Lower jaw, with teeth, for a toy dinosaur. Datum: its cross axis with the jaw level; x forward, y from the middle, z up.

- A shaft turns it by flats fore and aft, y 18 to 25.3 on each side. They are 3.6 mm apart at the inner end and taper to 3.45 at the outer. The jaw is pushed down onto them.
- Between them sits a throat: a drum of 23.2 mm radius about the axis, y ±13.5.
- Level means shut: the palate is then at z -11.9, with upper teeth down to z -19 within y ±21. There the jaw must stop against body lugs, underside z -2.5, x 4 to 10.9, out to y 25.
- In play it swings from 7.5° to 50° below level.
- Room: the skull's lower edge, 9.5 mm above the axis as far as x 9, then falling to z -8 at x 22; the chest, y ±23, behind x -7 and below z -8; fenders at y ±30 (x 21), ±26 (x 39), ±18 (x 59).

The drive slips at about 0.07 N m. 200,000 a year.

The throat fills the middle, so the jaw is a tray in front, hung on two ears outside it. The tray's rear wall stands at x 24.6, more than 5 mm clear of the drum; behind it the floor is left out. The ears are rounded at the rear, about 8.5 mm from the axis, so they pass under the skull as the jaw opens.

Inside each ear two ribs take the shaft's flats between them, with a gap of 3.63 mm at the axis, 0.13 to 0.18 mm wider than the tapered flats there. It is open below, so the jaw goes on from above; cement then fills the play and holds it. Until the cement sets, a jig must hold the jaw: nothing in the ears sets its height, and the play lets it tip by about 2°. A third rib, at x 9 to 10.6 with its top at z -2.5, meets the body's lug when the mouth is shut.

Eight blunt teeth rise 2.4 mm above the rim and stop 0.3 mm short of the palate. Each grows out of a rib on the wall, so it draws with the core.

ABS, injection moulded, gives 1.5 mm walls in the final colour. The tray is 54 mm wide at the ears and reaches 60 mm forward.

The model, in build123d:

```python
"""Jaw."""

import math
from build123d import *

WALL = 1.5
DRAFT = 1.0
RIB_DRAFT = 0.6
CHEST_SIDE = 23.0


def tan(degrees):
    return math.tan(math.radians(degrees))


def both(half):
    """A plan that is symmetric about the x axis, from its left half."""
    return [*half, *((p[0], -p[1], *p[2:]) for p in reversed(half) if p[1])]


def rect(x0, x1, y0, y1, r=0):
    return [(x0, y0, r), (x1, y0, r), (x1, y1, r), (x0, y1, r)]


def shrunk(points, inset):
    """Corners (x, y, radius) of the polygon that lies inset inside the given one."""
    at = [Vector(p[0], p[1]) for p in points]
    hand = math.copysign(1, sum(a.cross(b).Z for a, b in zip(at, at[1:] + at[:1])))
    out = []
    for k, p in enumerate(at):
        u, v = (p - at[k - 1]).normalized(), (at[(k + 1) % len(at)] - p).normalized()
        q = p + Vector(-u.Y - v.Y, u.X + v.X) * (hand * inset / (1 + u.dot(v)))
        r = points[k][2] if len(points[k]) > 2 else 0
        out.append((q.X, q.Y, r and max(r - inset * math.copysign(1, hand * u.cross(v).Z), 0.2)))
    return out


def outline(points, z=0.0, inset=0.0):
    """Sketch of a polygon with rounded corners (x, y, radius), at height z."""
    corners = shrunk(points, inset)
    at, ends = [Vector(x, y, z) for x, y, _ in corners], []
    for k, p in enumerate(at):
        back, on = at[k - 1] - p, at[(k + 1) % len(at)] - p
        reach = min(corners[k][2] / tan(back.get_angle(on) / 2), 0.48 * back.length, 0.48 * on.length)
        ends.append((p + back.normalized() * reach, p + on.normalized() * reach, -back))
    edges = []
    for k, (a, b, way) in enumerate(ends):
        if corners[k][2]:
            edges.append(Edge.make_tangent_arc(a, way, b))
        edges.append(Edge.make_line(b, ends[(k + 1) % len(at)][0]))
    return Face(Wire(edges))


def lofted(sections, ruled=True):
    return Solid.make_loft([s.outer_wire() for s in sections], ruled)


def pad(points, z0, z1, draft=DRAFT, inset=0.0, edge=0.0):
    """A drafted prism that narrows from z0 to z1, where its edge may be bevelled."""
    lean, up = abs(z1 - z0) * tan(draft), math.copysign(1, z1 - z0)
    rings = [(z0, 0), (z1 - up * edge, lean), (z1, lean + edge)] if edge else [(z0, 0), (z1, lean)]
    return lofted([outline(points, z, inset + more) for z, more in rings])


def peg(at, d, z0, z1, draft=RIB_DRAFT, tip=0.0):
    """A round boss, peg or hole, d across at z0 and narrowing to z1; tip: its lead-in chamfer."""
    up, r = math.copysign(1, z1 - z0), d / 2 - abs(z1 - z0) * tan(draft)
    end = [(r, z1 - up * tip), (r - tip, z1)] if tip else [(r, z1)]
    return Solid.revolve(half_section([(0, z0), (d / 2, z0), *end, (0, z1)]), 360, Axis.Z).moved(Pos(*at))


def half_section(points):
    """Sketch (radius, z, corner radius) to revolve about z."""
    return Plane.XZ * outline(points)


def across(points, y0, y1):
    """A side profile (x, z), drawn out from y0 to y1."""
    return Solid.extrude(Plane.XZ * outline(points, -y0), (0, y1 - y0, 0))


def pair(*solids):
    """The solids and their mirror images on the other side."""
    return [s for solid in solids for s in (solid, solid.mirror(Plane.XZ))]


EAR_R, JAW_RIM, JAW_FLOOR, JAW_SIDE = 8.5, -14.6, -28.2, 27.0
JAW_PLAN = [(-12, JAW_SIDE), (32, JAW_SIDE, 45), (47, 21.4, 28), (57, 10, 16), (60.2, 0, 14)]
CHIN_PLAN = [(-11, 26.2), (30, 26.0, 45), (45, 19.8, 28), (53.4, 9, 16), (56, 0, 14)]
JAW_PROFILE = [(-EAR_R, -EAR_R, 8), (4, -EAR_R - 0.4), (20.5, -29), (65, -29), (65, JAW_RIM), (26.9, JAW_RIM, 1), (9, EAR_R, 2), (-EAR_R, EAR_R, 8)]
JAW_BACK = 24.6  # the tray's rear wall
JAW_TEETH = [(32, 21.2), (37.5, 19.4), (46, 14.0), (52, 6.2)]
CHIN_DIMPLE, CHIN_DIMPLE_D = (51.6, 4.2), 2.6
TENON_W = 3.6
TENON_IN = 22.6
JAW_STOP_Z = -2.5
JAW_STOP_RIB = (9.0, 10.6)


def jaw_form(wall=0.0):
    rim, chin = both(JAW_PLAN), both(CHIN_PLAN)
    rings = [(chin, JAW_FLOOR + wall, 1.6 + 0.5 * wall), (chin, JAW_FLOOR + 2 + 0.4 * wall, wall), (rim, JAW_RIM, wall), (rim, 10 + wall, wall - 0.35)]
    return lofted([outline(*ring) for ring in rings])


def lower_tooth(x, y):
    """A rib on the jaw's wall that rises above the rim as a blunt peg."""
    rings = [(JAW_FLOOR, 2.2, -2.2, 6.6), (JAW_RIM - 2.4, 1.95, -1.7, 6.4), (JAW_RIM - 0.6, 1.9, -1.5, 1.7), (JAW_RIM + 2.4, 1.2, -0.6, 0.6)]  # z, thickness, inner and outer edge
    return lofted([outline(rect(-t / 2, t / 2, a, b, 0.45), z) for z, t, a, b in rings]).moved(Pos(x, y) * Rot(0, 0, -2 * (x - 26)))


panel = both([(29, 18.4, 1), (42, 15, 8), (49.5, 6.5, 6)])
rear_wall = pad(rect(JAW_BACK, JAW_BACK + 1.8, -30, 30), JAW_FLOOR - 1, JAW_RIM - 0.5)
teeth = [tooth for x, y in JAW_TEETH for tooth in pair(lower_tooth(x, y))]
room = jaw_form(WALL) - rear_wall - teeth - pad(panel, JAW_FLOOR, JAW_FLOOR + WALL + 1, 40, -2.2)
ribs = [pad(rect(x0, x1, TENON_IN, JAW_SIDE - 0.8), -14, 5, RIB_DRAFT) for x0, x1 in ((-TENON_W / 2 - 1.5, -TENON_W / 2 + 0.13), (TENON_W / 2 - 0.13, TENON_W / 2 + 1.5))]
stop = pad(rect(*JAW_STOP_RIB, CHEST_SIDE, JAW_SIDE - 0.8), JAW_RIM - 3, JAW_STOP_Z, RIB_DRAFT)
with BuildPart() as part:
    add(jaw_form())
    add(room, mode=Mode.SUBTRACT)
    add(pad(rect(-20, JAW_BACK - 0.3, -23.2, 23.2), JAW_FLOOR - 1, JAW_FLOOR + 3), mode=Mode.SUBTRACT)
    add(pair(*ribs, stop))
    add(across(JAW_PROFILE, -35, 35) + pad(shrunk(both(JAW_PLAN), 2.2), JAW_RIM - 1, JAW_RIM + 3).split(Plane.YZ.offset(JAW_BACK + 4)), mode=Mode.INTERSECT)
    add([pad(panel, JAW_FLOOR, JAW_FLOOR + 1, 60, -1), *pair(peg(CHIN_DIMPLE, CHIN_DIMPLE_D, JAW_FLOOR, JAW_FLOOR + 0.4, 30))], mode=Mode.SUBTRACT)

result = part.part
```
